Under a camera drone, the whole camera mount hangs from one plate that rests on soft dampers. 60 plates a year.

Datum: the mount's vertical axis; x across, y along the aircraft.
- Eight dampers below, 19 mm across, with M4 threads at x = ±46 and ±70, y = ±102.
- The mount's clamp bolts on from below by three M4 threads at (−20, 15), (−20, −15) and (7, 22).
- Two 10 mm rails run along y at x = ±78, their lower edges 9.5 above the plate's underside.
- Rail hangers stand at x = ±78 from y = ±114 outward.
- Load: 260 N downward at the clamp in a hard landing. The plate should flex far less than the dampers.
- Dry outdoor air.

All the holes lie in one plane, so a flat plate cut by laser does the job, with no bends or machining. I choose 4 mm 6061.

Load runs from the clamp in the middle to four pairs of dampers. The plate is therefore a centre with four arms, each ending in a pad on top of two dampers, and the material between the arms is cut away. Each arm carries 65 N. At its root, some 75 mm from the pad's centre, it is about 32 mm wide: 65 × 75 / (32 × 4² / 6) = 57 MPa. A 3 mm plate would be strong enough at 102 MPa, but it would keep only 42 % of the stiffness.

The outline is 156 × 220 mm, so its ends stop 4 mm short of the hangers. Inside corners have radii of 5 to 20 mm. The mounting holes are 4.5 mm, and there is a 20 mm hole on the axis.

CAD program (FreeCAD, mm):

```python
"""Gimbal plate."""

import math
import FreeCAD as App
import Part
from FreeCAD import Vector

CLEAR = {3: 3.4, 4: 4.5, 5: 5.5, 6: 6.6}  # ISO 273 medium
DAMPER_AT = ((70, 102), (46, 102))
DAMPER_PLATE = 4
RELEASE_SCREWS = ((-20, 15), (-20, -15), (7, 22))
BOTH = (1, -1)


def quartered(points):
    """The points and their mirror images about both axes."""
    return sorted({(sx * x, sy * y) for x, y in points for sx in BOTH for sy in BOTH})


def outline(*corners):
    """A polygon; a corner's third number is its radius."""
    points = [Vector(x, y, 0) for x, y, r in corners]
    arcs = []
    for i, (x, y, radius) in enumerate(corners):
        corner = points[i]
        back = (points[i - 1] - corner).normalize()
        ahead = (points[(i + 1) % len(points)] - corner).normalize()
        half = back.getAngle(ahead) / 2
        reach = radius / math.tan(half)
        middle = (back + ahead).normalize() * (radius / math.sin(half) - radius)
        arcs.append((corner + back * reach, corner + middle, corner + ahead * reach))
    edges = []
    for i, (start, middle, end) in enumerate(arcs):
        edges.append(Part.LineSegment(arcs[i - 1][2], start).toShape())
        edges.append(Part.Arc(start, middle, end).toShape())
    return Part.Face(Part.Wire(edges))


def symmetric(*right):
    """An outline from its right half."""
    return outline(*right, *[(-x, y, r) for x, y, r in right[::-1]])


def drill(shape, points, d, depth):
    return shape.cut([Part.makeCylinder(d / 2, depth, Vector(x, y, 0)) for x, y in points])


DAMPERS = quartered(DAMPER_AT)

quarter = ((30, 22, 20), (62, 88, 8), (78, 94, 6), (78, 110, 6), (38, 110, 6), (38, 92, 12), (5, 44, 5))
profile = symmetric(*[(x, -y, r) for x, y, r in quarter[::-1]], *quarter)
part = profile.extrude(Vector(0, 0, DAMPER_PLATE))
part = drill(part, [(0, 0)], 20, DAMPER_PLATE)
part = drill(part, DAMPERS + list(RELEASE_SCREWS), CLEAR[4], DAMPER_PLATE)

result = part
Part.show(result)
```
